Design the outer cover for the left track frame of a crawler that works on building sites. It lies flat on the frame's outer plate, which runs from 156 to 1,132 mm ahead of the sprocket axis and from 72 to 243 mm above the floor. The plate has M6 threads at 875 and 1,050 mm, each at heights of 124 and 216 mm. Three roller axles are held by M10 screws through plate and cover at 230, 490 and 750 mm, height 95 mm. A separate 160 x 52 mm hatch, centred at 720 mm and height 204 mm, lies on the same plate and must come off alone for greasing. The track's inside face passes at 300 mm. Expect stones and mud; 60 a year.

This is a sheet part: S235, 3 mm thick, laser cut with all its openings and bent once. At 60 a year a pressing tool would not pay.

The panel is 993 mm long and 176 mm high, from 75 to 251 mm above the floor, so it hides the frame plate almost to its lower edge. The top is turned inward by 30 mm. That flange stiffens the long edge and roofs the plate with 5 mm of air under it, and it stays 49 mm below the track.

Four 6.6 mm holes take the M6 screws. Three 11 mm holes let the roller screws clamp the cover together with the plate, which also holds its lower edge. The hatch window is 164 x 56 mm, 2 mm larger all round than the hatch, so the hatch lies flush in it and lifts out while the cover stays on.

CAD program (CadQuery, mm):

```python
"""Left track cover."""

import cadquery as cq

AXLE_Z = 170
TRACK_IN_R = 130
FRAME_IN = 63
FRAME_T = 8
FRAME_OUT = FRAME_IN + FRAME_T
ROLLERS_X = (-750, -490, -230)
ROLLER_D = 110
ROLLER_Z = AXLE_Z - TRACK_IN_R + ROLLER_D / 2
COVER_X, COVER_Z, COVER_T = (-1135, -142), (75, 251), 3
COVER_HOLES = [(x, z) for x in (-1050, -875) for z in (124, 216)]
HATCH, HATCH_SIZE = (-720, 204), (160, 52)
THREAD_CLEAR = {3: 3.4, 4: 4.5, 5: 5.5, 6: 6.6, 8: 9, 10: 11, 12: 13.5, 16: 17.5, 20: 21}

ROLLER_HOLES = [(x, ROLLER_Z) for x in ROLLERS_X]

face = FRAME_OUT + COVER_T
bend = 2 * COVER_T

cover = (
    cq.Workplane("YZ", origin=(COVER_X[0], 0, 0))
    .moveTo(-face, COVER_Z[0])
    .lineTo(-face, COVER_Z[1] - bend)
    .tangentArcPoint((bend, bend))
    .lineTo(-face + 30, COVER_Z[1])
    .lineTo(-face + 30, COVER_Z[1] - COVER_T)
    .lineTo(-face + bend, COVER_Z[1] - COVER_T)
    .tangentArcPoint((-COVER_T, -COVER_T))
    .lineTo(-FRAME_OUT, COVER_Z[0])
    .close()
    .extrude(COVER_X[1] - COVER_X[0])
)

for d, points in ((THREAD_CLEAR[10], ROLLER_HOLES), (THREAD_CLEAR[6], COVER_HOLES)):
    cover = cover.cut(
        cq.Workplane("XZ", origin=(0, -FRAME_OUT, 0)).pushPoints(points).circle(d / 2).extrude(COVER_T)
    )

hatch = (
    cq.Workplane("XZ", origin=(HATCH[0], -FRAME_OUT, HATCH[1]))
    .rect(HATCH_SIZE[0] + 4, HATCH_SIZE[1] + 4)
    .extrude(COVER_T)
    .edges("|Y")
    .fillet(7)
)

result = cover.cut(hatch)
```
